A wafer turntable runs on one row of balls. This is the fixed ring round them. Heights are from the aluminium body that it stands on.
- Body: 186 across; twelve M4 threads on a 175 circle, the first at 20°; two 3 mm dowels on the same circle at 35° and 155°, standing 3 high.
- Balls: 4 mm, on a 149 circle, centres at height 4.5, touched at 45°. This ring supports them from below and outside.
- Ball cage: a flat acetal ring, 148.6 inside, 160.6 outside and 1 thick, turns with the balls. It lies on a ledge of this ring at height 3.8.
- A threaded ring, M163×0.5 with a 161.96 pilot, comes in from above and holds them down. It must run true to the race.
- The turning part inside is 148 across.
- A disc, 152 across, turns above at height 10.2.
- Load: 145 N down and 2 N m of tilt. Clean, dry room, no seal.
- 200 a year.

The balls run directly on this ring, so it must harden and not rust: 420 stainless, turned from tube. Only the race is induction-hardened. Race and 162 pilot are then ground in one holding, so the threaded ring sits true to the balls, with 0.04 of clearance. A 1 mm relief parts the pilot from the thread.

The ring carries just the lower 45° flank. The upper one belongs to the threaded ring, which sets the preload.

Its height is 9.5, leaving 0.7 under the turning disc. The bore of 150 leaves a 1 mm gap to the rotor. The twelve screw heads are sunk to 3 mm above the body, so their tops at 7 stay below the surface even where the rim slopes down to 7 at the edge. The underside is ground before the race, which is then ground with the ring standing on it, so the two are parallel.

The part in FreeCAD (millimetres):

```python
"""Outer ring."""

import math
import FreeCAD as App
import Part
from FreeCAD import Vector

CLEAR = {2: 2.4, 3: 3.4, 4: 4.5, 5: 5.5, 6: 6.6}
SINK = {2: 4.2, 3: 6, 4: 8, 5: 10.2, 6: 11}  # counterbores
RIM_R = 93
BODY_Z = 30
BODY_H = 20
BODY_TOP = BODY_Z + BODY_H
DOWEL_ANGLES = (35, 155)
DOWEL_HOLE = 3.1
DOWEL_L = 8
DOWEL_IN = 5
RING_H = 9.5
RING_EDGE = 7
RING_SCREW_R = 87.5
RING_SCREWS = 12
RING_FIRST = 20
RING_SINK_Z = 3
RING_TOP = BODY_TOP + RING_H
BALL_D = 4
RACE_R = 74.5
RACE_Z = 54.5
RACE_GAP = 0.5
RACE_SPLIT = 0.7
RACE_V = BALL_D / math.sqrt(2)  # from a ball's centre to the apex of its 90 degree groove
PRELOAD_D, PILOT_D, THREAD_END, RELIEF_W = 163, 162, 57, 1
DOWN = Vector(0, 0, -1)


def polar(angle, r):
    """The point r out along a direction."""
    a = math.radians(angle)
    return r * math.cos(a), r * math.sin(a)


def pitch_circle(r, count, first=0):
    return [polar(first + 360 * k / count, r) for k in range(count)]


def screw_hole(x, y, z, size, sink, depth):
    top = Vector(x, y, z)
    hole = Part.makeCylinder(CLEAR[size] / 2, depth, top, DOWN)
    return hole.fuse(Part.makeCylinder(SINK[size] / 2, sink, top, DOWN))


RING_SCREW_AT = pitch_circle(RING_SCREW_R, RING_SCREWS, RING_FIRST)
DOWEL_AT = [polar(a, RING_SCREW_R) for a in DOWEL_ANGLES]


def outer_race(side):
    """One flank of the outer groove: at the split, and at the bore."""
    return [(RACE_R + RACE_V - RACE_SPLIT, RACE_Z + side * RACE_SPLIT), (RACE_R + RACE_GAP, RACE_Z + side * (RACE_V - RACE_GAP))]


def ring_profile():
    """The half section of the ring, with its underside at z = 0."""
    r, pilot = PRELOAD_D / 2, PILOT_D / 2
    floor, fillet = RACE_Z - RACE_SPLIT, 0.6
    points = [(pilot - fillet, floor), *outer_race(-1),
              (RACE_R + RACE_GAP, BODY_TOP), (RIM_R - 0.2, BODY_TOP), (RIM_R, BODY_TOP + 0.2), (RIM_R, BODY_TOP + RING_EDGE), (RING_SCREW_R, RING_TOP),
              (r + 0.2, RING_TOP), (r, RING_TOP - 0.2), (r, THREAD_END), (r + 0.1, THREAD_END), (r + 0.1, THREAD_END - RELIEF_W), (pilot, THREAD_END - RELIEF_W),
              (pilot, floor + fillet)]
    points = [Vector(x, 0, z - BODY_TOP) for x, z in points]
    k = fillet * (1 - math.sqrt(0.5))
    middle = Vector(pilot - k, 0, floor + k - BODY_TOP)
    corner = Part.Arc(points[-1], middle, points[0]).toShape()
    return Part.Face(Part.Wire(Part.makePolygon(points).Edges + [corner]))


ring = ring_profile().revolve(Vector(0, 0, 0), Vector(0, 0, 1), 360)
holes = [screw_hole(x, y, RING_H, 4, RING_H - RING_SINK_Z, RING_H) for x, y in RING_SCREW_AT]
holes += [Part.makeCylinder(DOWEL_HOLE / 2, DOWEL_L - DOWEL_IN + 1, Vector(x, y, 0)) for x, y in DOWEL_AT]

result = ring.cut(holes).removeSplitter()
Part.show(result)
```
